Each load wheel of a pallet stacker turns on two 6204 ball bearings on a fixed 20 mm axle, between two rocker plates. Something must keep the wheel central between the plates.

Requirements, measured along the axle from the wheel's middle:
- the bearings' outer faces lie at 35 mm on both sides, flush with the hub;
- the plates' inner faces lie at 39 mm;
- the bearing's inner ring stands still and is about 28.6 mm across at its face; everything outside it turns;
- tight turns push the wheel sideways with about 1 kN;
- the part is slid on by hand as the wheel is put between its plates;
- it works indoors, close to dirty floors, and must not rust;
- 2,400 a year, two for each wheel.

The gap on each side is 39 - 35 = 4 mm, so this is a ring 4 mm long. Its outside is the real choice: at 28 mm it covers nearly the whole face of the inner ring and stays clear of everything that turns. The bore is 20.2 mm, which slides over the 20 mm axle by hand.

Inside the chamfers each face has about 235 mm² to take the 1 kN, or 4.3 MPa. I turn it from C45 bar and part it off, with 0.4 mm chamfers on all edges so that no burr holds it off the bearing. Zinc plating keeps rust away.

The part in CadQuery (millimetres):

```python
"""Wheel spacer. z runs outward along the axle from the bearing's outer face, 35 mm from the wheel's middle."""

import cadquery as cq

LEG_W = 100
LOAD_W = 70
ROCKER_T = 10
AXLE_D = 20

outer = 28
inner = AXLE_D + 0.2
length = LEG_W / 2 - 1 - ROCKER_T - LOAD_W / 2
lead = 0.4

sleeve = (
    cq.Workplane("XY")
    .circle(outer / 2)
    .circle(inner / 2)
    .extrude(length)
    .edges("%CIRCLE")
    .chamfer(lead)
)

result = sleeve
```
